Water vapour for a vacuum coating process comes from a small refillable bottle that hangs in a side bay of the instrument. This part is its body.
- Contents: 30 cm³ or more, filled through the neck.
- Top: joins a gland's tube, 8.9 mm outside and 4.6 mm bore, leak-tight. The gland's loose nut has a 9.1 mm bore. To open the joint it must slide back 5.4 mm past the gland's end.
- Bottom: closed by a separate disc, 24 mm in diameter, with a 19.9 mm spigot.
- Room: 196 mm from the gland's end down to the bay's floor, and 30.8 mm from the axis to the door. A heating jacket must fit round the bottle.
- Inside: vacuum, or water at up to 175 °C, which is about 8 bar above the surroundings. Surfaces must be clean and give off little gas.
- One per instrument, 40 a year.

I turn body, shoulder and neck from one bar of 316L, so only the gland and the closing disc need welding. The bar is drilled from below, 20 mm in diameter and 129 mm deep. That holds 314 mm² × 129 mm = 40 cm³, a third more than asked.

With 24 mm outside the wall is 2 mm. At 8 bar it carries 0.8 × 10 / 2 = 4 MPa, so the thickness serves the weld at the bottom more than the pressure. It leaves 18.8 mm between bottle and door for the jacket.

The neck has the gland's own 8.9 mm outside and 4.6 mm bore, which makes a plain butt seam with no step. It is 16.3 mm long, so the nut can slide back its 5.4 mm without meeting the shoulder. The whole body is 152.3 mm long and hangs well clear of the floor.

A small chamfer leads the disc's spigot in. Electropolishing leaves a smooth surface that holds little water or dirt when the bottle is pumped.

CAD program (build123d, mm):

```python
"""Bottle."""

from math import radians, tan
from build123d import *

DRILL_POINT = 118
SEAL_BORE = 4.6
SEAL_NECK = 8.9
BOTTLE_D = 24
BOTTLE_BORE = 20
BOTTLE_LONG = 131
BOTTLE_CONE = 5
BOTTLE_NECK = 16.3


def outline(*points):
    """A polygon; a third number rounds that corner."""
    with BuildSketch() as sketch:
        Polygon(*[p[:2] for p in points], align=None)
        for u, v, radius in (p for p in points if len(p) == 3):
            fillet(sketch.vertices().sort_by_distance((u, v, 0))[0], radius)
    return sketch.sketch


def turned(*profile, mode=Mode.ADD):
    """Revolves a profile of (diameter, z) about z."""
    revolve(Plane.XZ * outline(*[(d / 2, *rest) for d, *rest in profile]), Axis.Z, mode=mode)


shoulder, drilled = BOTTLE_LONG + BOTTLE_CONE, BOTTLE_LONG - 2
point = (BOTTLE_BORE - SEAL_BORE) / 2 / tan(radians(DRILL_POINT / 2))
with BuildPart() as bottle:
    turned((BOTTLE_BORE + 0.8, 0), (BOTTLE_D, 0), (BOTTLE_D, BOTTLE_LONG), (SEAL_NECK, shoulder, 1), (SEAL_NECK, shoulder + BOTTLE_NECK),
           (SEAL_BORE, shoulder + BOTTLE_NECK), (SEAL_BORE, drilled + point), (BOTTLE_BORE, drilled), (BOTTLE_BORE, 0.4))

result = bottle.part
```
